Each end of the laser cutter's gantry is pulled by a toothed belt that runs below it. This part bridges the height between belt and gantry, and a toothed clamp plate presses the belt against it from below.

Datum is the underside of the gantry's end plate, over the belt's centre line:
- The belt is 9 mm wide, and its smooth back lies 21.13 mm below the datum.
- The clamp plate, 28 mm across the belt and 24 mm along it, must come to rest 1.3 mm below the belt's back. That squeezes the belt's teeth by the right amount.
- Two M4 screws, 9 mm to either side of the belt's centre, run up from the clamp into the gantry.

A fixed beam stands 18 mm to one side of the centre. At the end of travel a pulley reaches within 14.5 mm of the screws, along the belt. The belt pulls with up to 62 N, either way. Two per machine: 30,000 a year.

The block has to do two things: reach down 21.13 mm to the belt, and stop the clamp at the right squeeze.

A channel 10 mm wide and 1.3 mm deep takes the 9 mm belt with 0.5 mm to spare on each side. The heels beside it stop the clamp, so the grip doesn't depend on how hard the screws are tightened.

The section is the same all along the belt, so it is extruded in 6063, sawn to 24 mm, drilled and anodised.

The belt pulls about 22 mm below the gantry: 62 N x 22 mm = 1.36 N m. The screws stand midway along the block, so it tips against an edge 12 mm away and adds 113 N to their tension, which two M4 carry easily. At 24 mm it ends at least 2.5 mm short of the pulley.

The width of 28 mm leaves room for a 4.5 mm hole through each heel.

The model, in build123d:

```python
"""Y belt block. z = 0 is the belt's smooth back; the brief's datum, the underside of the gantry's end plate, is at z = Y_SPACER, 21.13 higher."""

import math
from dataclasses import dataclass
from build123d import *

BOTTOM = 28
T = 1.5
FLOOR = BOTTOM + T


@dataclass(frozen=True)
class Guide:
    """A miniature profile rail and its carriage."""
    w: float
    h: float
    pitch: float
    sink: float
    top: float
    gap: float
    block_w: float
    block_l: float
    along: float
    across: float


MINI_12 = Guide(12, 8, 25, 4.5, 13, 3, 27, 45.4, 20, 20)  # mini rail 12, long block
Y_BEAM_H = 59
Y_BEAM_TOP = FLOOR + Y_BEAM_H
SHAFT_Z = 70
Y_PLATE_Z = Y_BEAM_TOP + MINI_12.top
BELT_PITCH = 3
BELT_W = 9
BELT_BACK = 0.82
BELT_LAND = 0.38
TEETH = 20
PITCH_R = TEETH * BELT_PITCH / (2 * math.pi)
CLAMP_W = 28
CLAMP_L = 24
CLAMP_PITCH = 18
BELT_GRIP, BELT_ROOM = BELT_BACK + BELT_LAND + 0.1, BELT_W / 2 + 0.5  # the toothed clamp seats on the block's heels with the belt's teeth squeezed
X, Y, Z = Vector(1, 0, 0), Vector(0, 1, 0), Vector(0, 0, 1)
CUT = Mode.SUBTRACT
SIDES = (-1, 1)
Y_BELT_TOP = SHAFT_Z + PITCH_R + BELT_BACK
Y_SPACER = Y_PLATE_Z - Y_BELT_TOP
CLEARANCE = {2.5: 2.9, 2.9: 3.4, 3: 3.4, 4: 4.5}
PLANES = {"x": Plane.YZ, "y": Plane.XZ, "z": Plane.XY}
WAYS = {"x": X, "y": Y, "z": Z}


def outline(points):
    """A flat face through (u, v) or (u, v, corner radius)."""
    corners = []
    for before, p, after in zip(points[-1:] + points[:-1], points, points[1:] + points[:1]):
        here = Vector(p[0], p[1])
        if len(p) < 3 or not p[2]:
            corners.append([here])
            continue
        a, b = ((Vector(q[0], q[1]) - here).normalized() for q in (before, after))
        half = math.radians(a.get_angle(b)) / 2
        corners.append([here + a * (p[2] / math.tan(half)), here + (a + b).normalized() * (p[2] / math.sin(half) - p[2]), here + b * (p[2] / math.tan(half))])
    edges = []
    for this, following in zip(corners, corners[1:] + corners[:1]):
        if len(this) == 3:
            edges.append(Edge.make_three_point_arc(*this))
        if (following[0] - this[-1]).length > 1e-6:
            edges.append(Edge.make_line(this[-1], following[0]))
    return Face(Wire(edges))


def laid(axis, level, points):
    return Pos(WAYS[axis] * level) * (PLANES[axis] * outline(points))


def prism(axis, a, b, *outlines, mode=Mode.ADD):
    """Outlines across an axis, extruded from a to b: (y, z) across x, (x, z) across y, (x, y) across z."""
    add([Solid.extrude(laid(axis, a, points), WAYS[axis] * (b - a)) for points in outlines], mode=mode)


def rounds(d, length, way, *starts, mode=Mode.ADD):
    """Cylinders from each start along way."""
    add([Solid.make_cylinder(d / 2, length, Plane(origin=p, z_dir=way)) for p in starts], mode=mode)


Y_BLOCK_SECTION = [(s * u, v, 0.5) for s in SIDES for u, v in ((CLAMP_W / 2, Y_SPACER), (CLAMP_W / 2, -BELT_GRIP), (BELT_ROOM, -BELT_GRIP), (BELT_ROOM, 0))[::-s]]
CLAMP_HOLES = [(s * CLAMP_PITCH / 2, 0, -BELT_GRIP) for s in SIDES]

with BuildPart() as spacer:
    prism("y", -CLAMP_L / 2, CLAMP_L / 2, Y_BLOCK_SECTION)
    rounds(CLEARANCE[4], Y_SPACER + BELT_GRIP, Z, *CLAMP_HOLES, mode=CUT)

result = spacer.part
```
